The elevator is the moving rear part of a drone's stabilizer and controls pitch.

Datum: the hinge line, on the aircraft's centreline.

- The stabilizer ends 2 mm ahead of the hinge line. Four hinges, 20 mm wide, are glued on the top face at 113 and 275 mm to each side; their leaves reach 18 mm back.
- Fixed corner pieces stand 338 mm to each side.
- The control horn sits on top, 2 mm right of centre, on two M2 screws 10.5 mm apart, 25 mm behind the hinge line. A nut plate lies below.
- The pushrod acts 19 mm above the top face, with up to 12 N in flight and 50 N if the servo stalls.
- Area: at least 240 cm². Travel: 25° each way.
- Speed is 20 m/s, in dry air. Three a year.

A plain sheet does this job: 1.5 mm phenolic laminate, drilled and routed. It needs no core or ribs, because four hinges share an air load of about 6.5 N.

The panel is 662 mm wide, which leaves 7 mm to each corner piece through the whole travel. With a chord of 40 mm its area is 265 cm². The front edge is 2 mm behind the hinge line, so the gap to the stabilizer is 4 mm. The corners have a 1 mm radius.

Two 2.4 mm holes take the horn's M2 screws with some play, and the nut plate below spreads their pull over the thin sheet. The horn is almost at mid-span, so the sheet twists over only half its width to either side. The holes are 2 mm off the middle of the sheet, to meet a horn that is itself 2 mm off centre.

The part in FreeCAD (millimetres):

```python
"""Elevator. x = 0 is the middle of the horn, 2 mm right of the aircraft's centreline; y = 0 is the hinge line, with y forward; z = 0 is the underside."""

import FreeCAD as App
import Part
from FreeCAD import Vector

SIDES = (-1, 1)
SURFACE_T = 1.5
ELEVATOR_SPAN = 662
ELEVATOR_CHORD = 40
ELEVATOR_ROD_X = 2
HINGE_GAP = 4
HORN_Y = -24
HORN_SCREW_PITCH = 10.5
HORN_SCREW_HOLE = 2.4


def window(x, y, radius):
    """A rounded rectangle between the limits x and y, SURFACE_T thick."""
    box = Part.makeBox(x[1] - x[0], y[1] - y[0], SURFACE_T, Vector(x[0], y[0], 0))
    corners = [e for e in box.Edges if e.BoundBox.ZLength > SURFACE_T / 2]
    return box.makeFillet(radius, corners)


def holes(d, spots):
    return [Part.makeCylinder(d / 2, SURFACE_T + 2, Vector(x, y, -1)) for x, y in spots]


def horn_screws(x=0):
    return [(x + s * HORN_SCREW_PITCH / 2, HORN_Y - 1) for s in SIDES]


x = [s * ELEVATOR_SPAN / 2 - ELEVATOR_ROD_X for s in SIDES]
chord = ELEVATOR_CHORD

part = window(x, (-HINGE_GAP / 2 - chord, -HINGE_GAP / 2), 1)
part = part.cut(holes(HORN_SCREW_HOLE, horn_screws()))

result = part
Part.show(result)
```
